A drone's carbon propeller is held down on its motor by this part.

- Propeller hub: 34 mm across and 6 thick, with a flat top and a 6 mm centre bore. A centring spigot fills the lower 4 mm of that bore.
- Four M3 screws pass through the hub on an 18 mm circle, at 90° steps, into the motor.
- The propeller turns at up to 4,800 rpm, pulls upward with 45 N and takes 1.1 N m.
- Nothing may stand up into the airflow or catch a sleeve, and the part must not disturb the balance.
- Rain and sun. The crew removes it to change a propeller.
- Number needed: 360 a year.

Balance asks for a round, symmetrical part, so I turn a disc from 6061-T6, drill it in a jig and anodise it.

It is 32 mm across, just inside the 34 mm hub, and spreads the screws' force over the carbon. The spigot ends 2 mm below the hub's top, so the underside can be flat and the centre stays closed.

The four 3.4 mm holes have 90° countersinks, 6.8 wide, which bring the heads flush. A countersink is 1.7 mm deep; at 3 mm thickness 1.3 mm remains beneath it. A 1.5 mm bevel removes the upper edge and still leaves 2.1 mm beside each countersink.

Friction must carry the torque. At 9 mm radius and a coefficient of 0.15, 1.1 N m needs about 815 N, or 204 N a screw, and thrust adds 11 N. That is light work for M3.

The model, in build123d:

```python
"""Propeller cap."""

from math import cos, radians, sin
from build123d import *

M3_CLEAR = 3.4
M3_SINK = 6.8
HUB_PCD = 18
CAP_D = 32
CAP_H = 3
LOW = (Align.CENTER, Align.CENTER, Align.MIN)


def polar(r, angle, y=0):
    a = radians(angle)
    return r * cos(a) - y * sin(a), r * sin(a) + y * cos(a)


HUB_HOLES = [polar(HUB_PCD / 2, a) for a in (0, 90, 180, 270)]
CAP_BEVEL = 1.5

with BuildPart() as p:
    Cylinder(CAP_D / 2, CAP_H, align=LOW)
    chamfer(p.edges().sort_by(Axis.Z)[-1], CAP_BEVEL)
    with Locations(*[(x, y, CAP_H) for x, y in HUB_HOLES]):
        CounterSinkHole(M3_CLEAR / 2, M3_SINK / 2, counter_sink_angle=90)

result = p.part
```
